- This part is the last mechanical stop for the turning base of a palletizing robot. It travels with the turntable and strikes a fixed lug.
- It sits in a vertical 32 mm bore, 74 mm long, 228 mm from the turning axis. The datum is the bore's lower mouth.
- The lug's top is 20 mm below the datum. The lug is cast and gets wider downward, so contact starts at the lowest point of the part.
- Fixed parts below reach up to 68 mm under the datum.
- The bore's upper end opens on a flat floor with free room above. An M8 set screw in the boss can bear on the part 22 mm above the datum.
- Drive torque reaches 7,005 N m and must not damage it. In a runaway it must bend before the cast boss breaks, and then be easy to replace.
- Dusty hall; 200 a year.

At peak drive torque the lug pushes with 7,005 / 0.228 = 30.7 kN. I let the pin stand out 60 mm, which gives 40 mm of overlap with the lug and stays 8 mm clear of the fixed parts below.

The worst contact is at the tip, so the bending moment at the bore's mouth is 30.7 kN x 60 mm = 1,840 N m. On a 32 mm round that is about 570 MPa. Quenched and tempered 42CrMo4 carries this without bending; mild steel would not. A runaway goes beyond it, and the pin bends. It then can't be pulled out whole: the bend doesn't pass up through the bore, nor the head down. To change it, turn the boss clear of the lug, saw the bent end off under the boss, loosen the set screw and knock the rest out upward.

It is turned from bar, shank first, and zinc plated. The shank measures 31.97 mm, so it drops in by hand from above. A head of 42 mm, 8 mm thick, keeps it from falling through. The shank is plain, with no groove to start a crack where it bends.

CAD program (build123d, mm):

```python
"""Stop pin. Z points up along its axis; the bore's lower mouth, the brief's datum, is at z = 288."""

import math
from collections import namedtuple
from build123d import *

EDGE = 0.5
PLAY = 0.03
PITCH = {3: 0.5, 4: 0.7, 5: 0.8, 6: 1, 8: 1.25, 10: 1.5, 12: 1.75, 16: 2, 20: 2.5}
CLEAR = {3: 3.4, 4: 4.5, 5: 5.5, 6: 6.6, 8: 9, 10: 11, 12: 13.5, 16: 17.5, 20: 22}
CONE_HEAD = 2.24
TABLE_FOOT = 288
DISH_FLOOR = 362
STOP_D = 32
STOP_L = 60


def joined(runs):
    """A face from corner points and three-point arcs, with straight lines between them."""
    edges = []
    for run, after in zip(runs, runs[1:] + runs[:1]):
        if len(run) == 3:
            edges.append(Edge.make_three_point_arc(*run))
        if (after[0] - run[-1]).length > 1e-6:
            edges.append(Edge.make_line(run[-1], after[0]))
    face = Face(Wire(edges))
    return face if face.normal_at().Z > 0 else joined([run[::-1] for run in runs[::-1]])


def outline(*corners):
    """A face through corners (x, y) or (x, y, radius)."""
    points, runs = [Vector(c[0], c[1]) for c in corners], []
    for k, (p, corner) in enumerate(zip(points, corners)):
        r = corner[2] if len(corner) > 2 else 0
        a, b = (points[k - 1] - p).normalized(), (points[(k + 1) % len(points)] - p).normalized()
        half = math.radians(a.get_angle(b)) / 2
        runs.append([p + a * (r / math.tan(half)), p + (a + b).normalized() * (r / math.sin(half) - r), p + b * (r / math.tan(half))] if r else [p])
    return joined(runs)


def spun(*corners):
    """A solid of revolution about Z from corners (radius, z) or (radius, z, fillet)."""
    return Solid.revolve(Plane.XZ * outline(*corners), 360, Axis.Z)


def stepped(steps, z0=0, inside=False, edge=EDGE, cone=()):
    """The (radius, z) line of turned steps (to z, diameter), with its outer corners chamfered; a ramp leads onto a seat that is only just larger."""
    line, way = [], 1 if inside else -1
    for k, (z1, d) in enumerate(steps):
        near = [steps[j][1] if 0 <= j < len(steps) else None for j in (k - 1, k + 1)]
        cut = [d > 0 and (other is None or way * (other - d) > 2 * edge) for other in near]
        ramp = [2 * (other is not None and 0 < way * (d - other) <= 2 * edge) for other in near]
        if cone and cone[0] == z0:
            line += [(d / 2 + cone[1], z0), (d / 2, z0 + abs(cone[1]))]
        else:
            line += [(d / 2 + way * edge, z0), (d / 2, z0 + edge)] if cut[0] else [(d / 2, z0 + ramp[0])]
        line += [(d / 2, z1 - edge), (d / 2 + way * edge, z1)] if cut[1] else [(d / 2, z1 - ramp[1])]
        z0 = z1
    return line


Turned = namedtuple("Turned", "outer inner z0 cone", defaults=((), 0, ()))


def section(shape, edge=EDGE):
    """The half section of a turned piece, standing in the XZ plane."""
    inner = stepped(shape.inner or [(shape.outer[-1][0], 0)], shape.z0, True, edge)
    return Plane.XZ * outline(*stepped(shape.outer, shape.z0, edge=edge, cone=shape.cone), *inner[::-1])


def pilot_depth(hole):
    return hole.depth + 3 * PITCH[hole.d]


def cutter(hole):
    r = hole.d / 2
    line = [(r, 0), (r, hole.depth), (0, hole.depth)]
    if hole.kind == "tap":
        core = r - PITCH[hole.d] / 2
        line[2:] = [(core, hole.depth), (core, pilot_depth(hole)), (0, pilot_depth(hole))]
    elif hole.kind == "cone":
        head, r = CONE_HEAD * r, CLEAR[hole.d] / 2
        line = [(head, 0), (r, head - r), (r, hole.depth), (0, hole.depth)]
    elif hole.kind != "drill" and hole.d > 24:
        line[:1] = [(r + hole.lead, 0), (r, hole.lead)]
    return Plane(hole.at, z_dir=hole.way).location * spun((0, 0), *line)


def drill(holes):
    """Cuts holes from the part that is being built, the large ones first."""
    for d in sorted({h.d for h in holes}, reverse=True):
        add([cutter(h) for h in holes if h.d == d], mode=Mode.SUBTRACT)


STOP_PIN = Turned([(DISH_FLOOR, STOP_D - PLAY), (DISH_FLOOR + 8, STOP_D + 10)], (), TABLE_FOOT - STOP_L)
shape = STOP_PIN
holes = ()

with BuildPart() as piece:
    revolve(section(shape), Axis.Z)
    drill(holes)

result = piece.part
```
